- Tells riggers and operators of a 25 t welding positioner how to sling it. It must have room for two slinging diagrams, the centre of gravity and the load rating.
- It is read from the floor, standing a few steps away.
- Place: the flat outer face of a 25.4 mm steel side plate, centred 1,763 mm above the floor.
- A vertical butt weld runs 270 mm ahead of that centre; the plate must lie flat and stay clear of it.
- It must come off when the machine is repainted.
- Spatter, grit and wiping with solvent. Four a year.

Two diagrams side by side with text want a wide, low shape, so the plate is 430 x 110 mm. From its centre it reaches 215 mm toward the butt weld and stops 55 mm short of it.

It carries no load and is backed by thick plate, so 1.52 mm mild steel is enough. It is laser-cut in one pass, with the holes, and needs no bending. The finish is black two-pack paint as a ground for the markings. Lettering merely painted on would wear off under solvent and grit and leave riggers without the slinging data. So the diagrams and text are engraved 0.3 mm deep with a 0.8 mm cutter, which leaves 1.22 mm of steel, and filled with white two-pack paint; worn filling can be renewed.

The left diagram shows the whole machine, table level, on the small front eyes and the pair behind them; the right one shows the chassis without cradle and table, on its four large eyes. In both the slings hang plumb from a spreader, with the hook over the centre of gravity. The pieces add up to about 27.6 t, so the plate says 28,000 kg and not the round 25 t. Table and cradle without its turn drive, 12.2 t, lie on the tilt axis and the other 15.4 t, 1.5 t of it the turn drive, on average 1,760 mm behind it, which puts the centre of gravity 15.4 x 1,760 / 27.6 = 980 mm behind the axis, between the eyes at 650 and 1,498 mm. The chassis with its feet and tilt drive comes to 13.9 t, centred about 1,850 mm behind the axis. These are sums from the drawings: the first machine is weighed at its eyes before its plate is engraved, and the figures in the program follow the scales.

Four M5 screws hold it, in 5.5 mm holes set 15 mm in from each edge. They pull the corners flat and let the plate come off for repainting, which rivets or glue would not. The corners are rounded to 5 mm so that they don't catch a glove or a rag.

CAD program (build123d, mm):

```python
"""Data plate."""

from build123d import *

CLEAR = {3: 3.2, 5: 5.5, 6: 6.6, 8: 9, 10: 11, 12: 13.5, 16: 17.5, 20: 22, 24: 25}  # ISO 273 clearance holes
NEAR, FAR = SIDES = (1, -1)
DATA_W = 430
DATA_H = 110
DATA_T = 1.52
DATA_EDGE = 15
DATA_SCREWS = [(a * (DATA_W / 2 - DATA_EDGE), b * (DATA_H / 2 - DATA_EDGE)) for a in SIDES for b in SIDES]
ENGRAVING = 0.3  # filled with white two-pack paint
TEXTS = (("MACHINE 28,000 kg", 11, (-120, -42)), ("CHASSIS ONLY 14,000 kg", 11, (120, -42)), ("MAX ON TABLE", 14, (0, 9)), ("54,400 kg", 14, (0, -12)))


def holes(points, diameter):
    """Through holes along Z."""
    with Locations(*points):
        Hole(diameter / 2)


def slinging(eyes, gravity):
    """The chassis from the side at about 1:50, drawn from the tilt axis and the floor, with eyes, slings, spreader, hook and centre of gravity."""
    Polygon((-5, 0), (71, 0), (71, 13), (76, 13), (76, 46), (0, 46), (-2, 42), (28, 13), (28, 9), (8, 9), (-5, 3), align=None)
    with Locations(*[(x, 55.5) for x in eyes]):
        Rectangle(2, 21)
    with Locations((sum(eyes) / 2, 66)):
        Rectangle(eyes[1] - eyes[0] + 8, 3)
    with Locations((gravity[0], 71)):
        Rectangle(2, 10)
    with Locations((gravity[0], 75)):
        Circle(3)
    with Locations(*[(x, 42) for x in eyes]):
        Circle(1.5, mode=Mode.SUBTRACT)
    with Locations(gravity):
        Circle(4, mode=Mode.SUBTRACT)
        Rectangle(11, 1.2)
        Rectangle(1.2, 11)


with BuildPart() as part:
    with BuildSketch():
        RectangleRounded(DATA_W, DATA_H, 5)
    extrude(amount=DATA_T)
    holes(DATA_SCREWS, CLEAR[5])
    with BuildSketch(Plane.XY.offset(DATA_T)):
        with Locations((-143, -33)):  # the whole machine, with cradle and level table
            Polygon((0, 24), (14, 30), (19, 44), (19, 48), (30, 48), (30, 50), (-30, 50), (-30, 48), (-19, 48), (-19, 44), (-14, 30), align=None)
            slinging((13, 30), (20, 33))
        with Locations((84, -33)):  # the chassis alone
            slinging((30, 73), (37, 24))
        for words, size, at in TEXTS:
            with Locations(at):
                Text(words, size)
    extrude(amount=-ENGRAVING, mode=Mode.SUBTRACT)

result = part.part
```
